- Last gear of a toy car's drive; it turns the rear axle at 119 rpm.
- Datum: the gearbox's far wall, measured along the axle.
- Driven by a 10-tooth nylon pinion of module 0.5, shifted out by 0.3 module, 13 mm from the axle and 2.35 to 6.25 mm from the wall. The step is 4.2 : 1.
- The pinion's own large wheel overhangs from 6.25 mm on.
- The axle is a cross, 7.6 mm over 1.8 mm ribs. A 7.8 mm shoulder on it begins at 5.6 mm. The gear comes on from the other end, over a 5.4 mm ring, and mustn't work loose.
- A fixed boss, 4.2 mm thick, stands 13.5 mm from the axle.
- The gear also keeps the axle from moving toward the wall, where the axle runs in a 7.72 mm hole.
- 0.04 N m peak; 0.1 N m if the motor stalls at full current.
- Greased, 50,000 a year.

A 4.2 : 1 step from 10 teeth means 42, and the 13 mm centre distance fits them with the teeth shifted in as far as the pinion's are shifted out. The gear is 21.7 mm across and passes the fixed boss by about 0.5 mm.

At 0.1 N m the tooth force is 0.1 / 0.0105 = 9.5 N. Teeth 3 mm wide see about 9.5 / (3 × 0.5 × 0.3) = 21 MPa, which acetal bears, and it runs well against nylon. They end 0.7 mm below the overhanging wheel.

A 10.6 mm hub reaches 2.4 mm from the teeth toward the wall and stops 0.15 mm short of it. This small face takes the end thrust, so the teeth never rub.

The cross slots are 1.77 mm wide and grip the 1.8 mm ribs by 0.03 mm; a lead-in opens one end. A 5.6 mm round opening in the middle lets the gear pass over the axle's ring.

Between hub and teeth the web is dished to 1.5 mm. It is moulded with the gate on the web's free face, away from the shoulder.

The model, in CadQuery:

```python
"""Output gear.

Its origin lies on the axle, in the hub's end face, 0.15 mm from the gearbox's far wall; z runs away from that wall, to the shoulder.
"""

import math
import cadquery as cq

CROSS, CROSS_RIB = 7.6, 1.8  # the kit's cross axle
CROSS_PLAY = 0.1
CROSS_LEAD = 0.3
AXLE_STOP = 5.4
MODULE, SHIFT, BACKLASH = 0.5, 0.3, 0.05
OUTPUT_TEETH = 42
OUTPUT_Z = (-13.5, -11.1, -8.1)  # where hub and teeth begin and the teeth end, from the car's middle; the far wall is at -13.65
OUTPUT_HUB = 10.6
OUTPUT_GRIP = 0.03


def level(z):
    return cq.Workplane("XY", origin=(0, 0, z))


def polar(radius, angle):
    return radius * math.cos(angle), radius * math.sin(angle)


def tooth_half(radius, teeth, module, shift=0, backlash=BACKLASH):
    """Half the angle that a 20 degree involute tooth fills at this radius."""
    pressure = math.radians(20)
    pitch = module * teeth / 2
    rolled = math.acos(min(1, pitch * math.cos(pressure) / radius))
    thick = module * (math.pi / 2 + 2 * shift * math.tan(pressure)) - backlash
    return thick / (2 * pitch) + math.tan(pressure) - pressure - math.tan(rolled) + rolled


def toothed(plane, teeth, flank):
    """A ring of teeth, the first along x. flank: (radius, half angle) at root, middle and tip."""
    outline = plane
    for k in range(teeth):
        middle = math.tau * k / teeth
        rise, fall = ([polar(radius, middle + side * half) for radius, half in flank] for side in (-1, 1))
        outline = outline.lineTo(*rise[0]) if k else outline.moveTo(*rise[0])
        outline = outline.threePointArc(rise[1], rise[2]).lineTo(*fall[2]).threePointArc(fall[1], fall[0])
    return outline.close()


def spur(plane, teeth):
    """Pinions are shifted out, and the wheels that they drive as far in."""
    shift = -SHIFT
    pitch = MODULE * teeth / 2
    root, tip = pitch + MODULE * (shift - 1.25), pitch + MODULE * (shift + 1)
    radii = [root, (root + tip) / 2, tip]
    return toothed(plane, teeth, [(radius, tooth_half(radius, teeth, MODULE, shift)) for radius in radii])


hub, wide = OUTPUT_Z[1] - OUTPUT_Z[0], OUTPUT_Z[2] - OUTPUT_Z[1]
gear = level(0).circle(OUTPUT_HUB / 2).extrude(hub)
gear = gear.union(spur(level(hub), OUTPUT_TEETH).extrude(wide))

dish = level(hub).circle(MODULE * OUTPUT_TEETH / 2 - 2.2).circle(OUTPUT_HUB / 2).extrude(wide / 2)
gear = gear.cut(dish)

across, rib = CROSS + CROSS_PLAY, CROSS_RIB - OUTPUT_GRIP
flare = 2 * CROSS_LEAD * math.tan(math.radians(30))
for x, y in ((across, rib), (rib, across)):
    slot = level(0).rect(x, y).extrude(hub + wide)
    lead = (
        level(hub + wide - CROSS_LEAD)
        .rect(x, y)
        .workplane(offset=CROSS_LEAD)
        .rect(x + flare, y + flare)
        .loft(ruled=True)
    )
    gear = gear.cut(slot).cut(lead)

gear = gear.cut(level(0).circle((AXLE_STOP + 0.2) / 2).extrude(hub + wide))  # passes over the axle's ring

result = gear
```
